Four openings in the back of an oven's control cabinet let a fitter reach the heater wiring. Each needs a cover. At 300 machines a year that makes 1200.

- Close an opening 220 mm wide and 120 mm high in a flat steel wall. All positions count from its middle.
- Use the wall's two 3.2 mm holes, at 119 mm left and right on the middle line.
- Stay below the oven's tub, which overhangs the wall 81 mm above the middle. The next hatch's middle may be as near as 271 mm to one side.
- Let out the air that a fan blows through the cabinet.
- Keep fingers off the 380 V wiring behind it, and come off only with a tool.
- Be earthed through its screws to the wall, which is earthed: a loose wire could touch it.
- It bears no load beyond its own weight. Indoors, dry, 5 to 35 °C.

Here one flat plate can be both cover and air grille. I cut it from 1 mm DC01 by laser and powder coat it; with no load to carry it needs no folded edge.

It measures 256 x 156 mm and so laps the opening by 18 mm all round. That leaves 3 mm below the tub's overhang, and 15 mm between neighbouring hatches. The lap also gives the two screws room: their centres lie in its middle, 9 mm from the opening and 9 mm from the plate's edge. At 5.5 mm they leave a 4.2 mm tapping screw some play, so the painted plate goes on without forcing. Under each screw's head goes a toothed lock washer, 8 mm across, which bites through the paint and earths the plate.

Fourteen upright slots of 60 x 5 mm open about 41 cm² to the air. A finger doesn't pass 5 mm, whereas a plain window of that area would need a mesh behind it. The bars between the slots are 9 mm wide.

The part in CadQuery (millimetres):

```python
"""Hatch. The cabinet's cooling air leaves through its slots"""

import cadquery as cq

SIDES = (-1, 1)
THIN = 1
CLEAR = {3: 3.4, 4: 4.5, 5: 5.5, 6: 6.6, 8: 9, 12: 13}
VENT_L, VENT_W, VENT_PITCH = 60, 5, 14
HATCH_L = 220
HATCH_H = 120
HATCH_LAP = 18
HATCH_SCREW_X = (HATCH_L + HATCH_LAP) / 2


hatch = (
    cq.Workplane("XY")
    .box(HATCH_L + 2 * HATCH_LAP, HATCH_H + 2 * HATCH_LAP, THIN, centered=(True, True, False))
    .edges("|Z")
    .fillet(4)
    .faces(">Z")
    .workplane()
    .rarray(VENT_PITCH, 1, 14, 1)
    .slot2D(VENT_L, VENT_W, 90)
    .cutThruAll()
    .faces(">Z")
    .workplane()
    .pushPoints([(s * HATCH_SCREW_X, 0) for s in SIDES])
    .hole(CLEAR[5])
)

result = hatch
```
